A picking hand pitches on a servo at the end of a robot's boom. We need the piece that joins servo and boom.

The datum is the wrist's axis; distances run back along the boom, in mm.
- Boom: 20 wide, with a 6 mm slot along the middle of its top for M4 nuts. It ends at 12.
- Servo: flat underside 16.75 below the axis, from 44.75 behind to 13.75 ahead. M2.5 threads, 4.5 deep, at 8 and 36, each 15 to either side.
- A toothed rack on the boom's top ends at 65.
- The hand's side legs turn about the axis, 24.6 to either side. Its cross-piece sweeps 26 from the axis, 70 degrees up and down.
- Moment: 2 N m in work, 10 N m if the servo stalls.

Humid air, above food. Ten a year.

The servo's threads lie outside the narrow boom, so a flat plate between the two can be screwed up into the servo on both sides and down into the slot along the middle.

It is 58 x 40 mm, from 3 to 61 mm behind the axis. That stops 4 mm short of the rack and 4.6 mm inside the hand's legs. The front edge stays within the cross-piece's sweep.

The two M4 screws sit at 23 and 51 mm. The front one is under the servo, so its head must lie flush; both are countersunk. In a stall the plate tips about the boom's end at 12 mm, and the rear screw alone would take 10 N m / 39 mm = 256 N.

The thickness is 4.76 mm: enough for the countersinks, and an M2.5 x 8 screw still enters the servo by 3.2 mm. It is laser-cut 6061, drilled in a jig, tumbled and anodised.

CAD program (FreeCAD, mm):

```python
"""Wrist seat. Its underside lies on the boom at z = 0; the wrist's axis runs along y, 21.51 above the origin, and x points ahead, so places behind the axis are negative."""

import FreeCAD as App
import Part
from FreeCAD import Vector

PLATE_5 = 4.76
CLEAR = {2: 2.4, 2.5: 2.9, 3: 3.4, 4: 4.5, 5: 5.5, 6: 6.6, 8: 9}
SINK_D = 9
SEAT_ENDS, SEAT_W, SEAT_SCREWS, SERVO_SCREWS = (-61, -3), 40, (-51, -23), [(x, y) for x in (-36, -8) for y in (-15, 15)]

part = Part.makeBox(SEAT_ENDS[1] - SEAT_ENDS[0], SEAT_W, PLATE_5, Vector(SEAT_ENDS[0], -SEAT_W / 2, 0))
part = part.makeFillet(3, [e for e in part.Edges if abs(e.CenterOfMass.z - PLATE_5 / 2) < 0.01])

cutters = [Part.makeCylinder(CLEAR[2.5] / 2, PLATE_5, Vector(x, y, 0)) for x, y in SERVO_SCREWS]
for u in SEAT_SCREWS:
    cutters.append(Part.makeCylinder(CLEAR[4] / 2, PLATE_5, Vector(u, 0, 0)))
    # A 90 degree countersink is as deep as its radius
    cutters.append(Part.makeCone(0, SINK_D / 2, SINK_D / 2, Vector(u, 0, PLATE_5 - SINK_D / 2)))
for cutter in cutters:
    part = part.cut(cutter)

result = part.removeSplitter()
Part.show(result)
```
